- Keeps a rod scraper and its cover washer in the nose of a pneumatic clamp cylinder.
- Nose: a 17 mm mouth, with an internal groove 17.8 mm across and 1.2 mm wide. The groove starts on the washer's outer face, which is the datum.
- Washer: 16.8 mm outside, 13 mm bore.
- A 12 mm rod slides and turns through the middle and mustn't be touched.
- Load: only the drag of the scraper on the rod.
- Chips and coolant reach it. It is taken out whenever the scraper is changed.
- Yearly need: 4,000.

A round wire hoop suits this shallow groove, which is only 0.4 mm deep a side. It is coiled from 1 mm spring steel, slightly wider than it sits, so it presses outward into the groove.

Seated, it measures 17.8 mm outside and 15.8 mm inside. It overlaps the washer by 0.5 mm a side and clears the rod by 1.9 mm. The hoop covers 320°. The open 40° is about 5.9 mm of wire length, and closing the ring to pass the 17 mm mouth takes up only 2.5 mm of it. The gap also gives a pick somewhere to catch an end. The blackened finish gives little protection from coolant, so the ring is replaced with the scraper.

The part in FreeCAD (millimetres):

```python
"""Retaining ring, drawn as it sits in the groove. z = 0 is the middle of the wire, 0.5 mm out from the washer's outer face."""

import FreeCAD as App
import Part
from FreeCAD import Vector

RING_GROOVE_D = 17.8
WIRE_D, WIRE_ARC = 1, 320

wire_circle = Part.makeCircle(WIRE_D / 2, Vector((RING_GROOVE_D - WIRE_D) / 2, 0, 0), Vector(0, 1, 0))
profile = Part.Face(Part.Wire(wire_circle))
ring = profile.revolve(Vector(0, 0, 0), Vector(0, 0, 1), WIRE_ARC)

result = ring
Part.show(result)
```
